- Both legs of a 3.3 kg walking robot hang from this part, and two servos stand on it to turn them.
- Datum: its top face, midway between two vertical yaw axes 80 mm apart.
- Servos: 21 mm wide, shafts down on the yaw axes, tails inward. Each has two M2 threads 12 mm from the middle, 8 mm fore and aft.
- Bearings, two per axis: 32 mm outside, 4 mm wide including a 34 x 1 mm flange. The upper lies 0.5 to 4.5 mm down, flange up; the lower 8.5 to 12.5 mm down, flange down.
- Spacers to the deck above: M3, 20 mm each side, 29 mm behind the axes.
- Front guard: M2.5, 20 mm each side, 22 mm ahead.
- Load per axis: 65 N up, in a landing, and 7.1 N m tilting.
- Six a year.

The two axes must stay parallel, and each pair of bearings in line. Both seats are therefore bored right through in one set-up, in a single piece of 6061-T6 milled from below; the top is then faced and recessed.

Only the bearings need depth. The plate is 3 mm thick, with two 37 mm bosses reaching 11.5 mm down, which leaves a 2.5 mm wall round each bore. The tilting moment acts on bearings whose middles are 8 mm apart: 7.1 / 0.008 = 890 N on each.

The bore is 31.99 mm, a light press fit. On top, a recess 34.5 mm wide and 1.5 mm deep sinks the upper flange, so its bearing stays 0.5 mm clear of the servo. The lower flange bears on the end of the boss.

The outline, 118 x 61 mm, tapers to front and rear and follows the bosses and screw points. A 26 x 15 mm window opens the middle behind the servos. Each servo is screwed at its tail only, because its nose stands over the bore.

The part in FreeCAD (millimetres):

```python
"""Pelvis base. The yaw servos stand on z = 0; each bore takes a flanged bearing from above and one from below."""

import FreeCAD as App
import Part
from FreeCAD import Vector

CLEAR = {2: 2.2, 2.5: 2.7, 3: 3.2}
LEAD_IN = 0.3
CASE_TAIL = 28
CASE_Y = 8
YAW_D = 32
YAW_FLANGE_D = 34
YAW_FLANGE = 1
YAW_SEAT = YAW_D - 0.01  # N7
HIP_X = 40
HORN_GAP = 0.5
BASE_T, BASE_HALF, BASE_FRONT, BASE_REAR, BASE_BOSS_D, BASE_DEPTH = 3, 59, -26, 35, 37, 11.5
BASE_RECESS = (YAW_FLANGE_D + 0.5, YAW_FLANGE + HORN_GAP)  # sinks the upper bearing's flange under the servo
DECK_FRONT = -16
WAIST_X = 20
WAIST_REAR_Y = 29
GUARD_W = 46
GUARD_T = 12
GUARD_RIB = 6


def rounded(points, radius, depth):
    """A polygon with round corners, from z = 0 down to the depth."""
    corners = [Vector(x, y, -depth) for x, y in points]
    solid = Part.Face(Part.makePolygon(corners + corners[:1])).extrude(Vector(0, 0, depth))
    upright = [e for e in solid.Edges if e.BoundBox.ZLength > depth / 2]
    return solid.makeFillet(radius, upright)


def both_sides(half):
    """The points of an outline from those of its +x half."""
    return [*half, *((-x, y) for x, y in reversed(half))]


def holes(d, points, depth):
    return [Part.makeCylinder(d / 2, depth, Vector(x, y, -depth)) for x, y in points]


def turned(points):
    """A solid of revolution about z, from (radius, z)."""
    corners = [Vector(r, 0, z) for r, z in points]
    profile = Part.Face(Part.makePolygon(corners + corners[:1]))
    return profile.revolve(Vector(0, 0, 0), Vector(0, 0, 1), 360)


def yaw_screws(x):
    return [(s * (HIP_X - x), y) for s in (1, -1) for y in (-CASE_Y, CASE_Y)]


YAW_AXES = [(s * HIP_X, 0) for s in (1, -1)]
PELVIS_POSTS = [(s * WAIST_X, WAIST_REAR_Y) for s in (1, -1)]
GUARD_FEET = [(s * (GUARD_W - GUARD_RIB) / 2, DECK_FRONT - GUARD_T / 2) for s in (1, -1)]


def base_outline():
    return rounded(both_sides([(44, BASE_FRONT), (BASE_HALF, -8), (BASE_HALF, 12), (28, BASE_REAR)]), 4, BASE_T)


def base_window():
    return rounded(both_sides([(13, 14), (13, 29)]), 4, BASE_T)


base = base_outline().fuse(holes(BASE_BOSS_D, YAW_AXES, BASE_DEPTH)).removeSplitter()
base = base.cut(base_window())
r, rim, floor = YAW_SEAT / 2, BASE_RECESS[0] / 2, -BASE_RECESS[1]
seat = turned([(0, 0), (rim, 0), (rim, floor), (r + LEAD_IN, floor), (r, floor - LEAD_IN), (r, LEAD_IN - BASE_DEPTH), (r + LEAD_IN, -BASE_DEPTH), (0, -BASE_DEPTH)])
for x, y in YAW_AXES:
    base = base.cut(seat.translated(Vector(x, y, 0)))
for d, points in ((2, yaw_screws(CASE_TAIL)), (2.5, GUARD_FEET), (3, PELVIS_POSTS)):
    base = base.cut(holes(CLEAR[d], points, BASE_T))

result = base
Part.show(result)
```
